- Job: keep dust out and stop rattle between the lid and the wall flange of a home battery module. Protection is IP20, so no water has to be held back.
- Positions in mm from the case's centre. The flange is flat out to 551.2 × 356.2. Its inner edges lie at x = ±255 and y = ±166.
- On the left the flange is notched to x = −262 between y = −59 and 59, where cell terminals pass during assembly.
- The flange is interrupted at the four corners.
- Steel rings hold the lid 1 mm above the flange and carry all weight from above. Six are 8 in diameter, at x = −195, 0 and 195, y = ±172. Four are 12 in diameter, at (−264, ±125) and (264, ±140).
- The lid comes off for service.
- Rooms up to 35 °C; 4,500 pieces a year.

Only dust and rattle matter here, so soft foam is enough, die-cut from sheet and glued to the flange. It then stays in place when the lid is lifted.

- **Thickness:** 1.5 mm, squeezed to the 1 mm gap. That third of compression takes up unevenness in two large sheet parts.
- **One closed frame:** it bridges the flange's open corners and goes on as a single piece. The outside follows the flat of the flange, 551.2 × 356.2 mm, so no foam climbs onto the bend.
- **Notch:** the left side is cut back 7 mm over a length of 118 mm, like the flange, to leave the terminals their way.
- **Holes:** 8.4 and 12.4 mm, 0.2 mm clear round the rings. Foam caught under a ring would lift the lid and take load. Beside the small holes only 1.8 mm of foam remains toward the inside, so they cannot be much larger.

The part in CadQuery (millimetres):

```python
"""Lid gasket. Against dust and rattle; the case is IP20, and open at its corners, ports and floor."""

import cadquery as cq

WIDTH, DEPTH, CORNER = 560, 365, 26
SKIN = 1.2
BATTERY_INSET = 2
BATTERY_X, BATTERY_Y = WIDTH / 2 - BATTERY_INSET, DEPTH / 2 - BATTERY_INSET
GASKET = 1.5
SHIMS, STOP_PLAY = {4: 8, 6: 12}, 0.4  # DIN 988 rings in the gasket's holes carry the tiers above
FLANGE_SIDE, FLANGE_FRONT = 23, 14.5
FLANGE_NOTCH = (7, 118)  # on the left, for the rows' terminal posts to pass
LID_SCREW_XS = (-195, 0, 195)
LID_SCREWS = [(x, y) for x in LID_SCREW_XS for y in (-172, 172)]
BOSS_X = 264
BOSSES = [(-BOSS_X, -125), (BOSS_X, 140), (-BOSS_X, 125), (BOSS_X, -140)]


def rounded_plate(width, depth, r):
    return cq.Workplane("XY").rect(width, depth).extrude(GASKET).edges("|Z").fillet(r)


def outline(inset):
    return rounded_plate(WIDTH - 2 * inset, DEPTH - 2 * inset, CORNER - inset)


def flange_notch():
    return rounded_plate(2 * FLANGE_NOTCH[0], FLANGE_NOTCH[1], 2).translate((FLANGE_SIDE - BATTERY_X, 0, 0))


notch_x, notch_y = FLANGE_SIDE - BATTERY_X, FLANGE_NOTCH[1] / 2

gasket = (
    outline(BATTERY_INSET + 2 * SKIN)
    .cut(rounded_plate(2 * (BATTERY_X - FLANGE_SIDE), 2 * (BATTERY_Y - FLANGE_FRONT), 5))
    .cut(flange_notch())
    .edges("|Z")
    .edges(cq.selectors.BoxSelector((notch_x - 1, -notch_y - 1, 0), (notch_x + 1, notch_y + 1, GASKET)))
    .fillet(2)
)
gasket = (
    gasket.faces(">Z").workplane(origin=(0, 0, 0))
    .pushPoints(LID_SCREWS).hole(SHIMS[4] + STOP_PLAY)
    .faces(">Z").workplane(origin=(0, 0, 0))
    .pushPoints(BOSSES).hole(SHIMS[6] + STOP_PLAY)
)

result = gasket
```
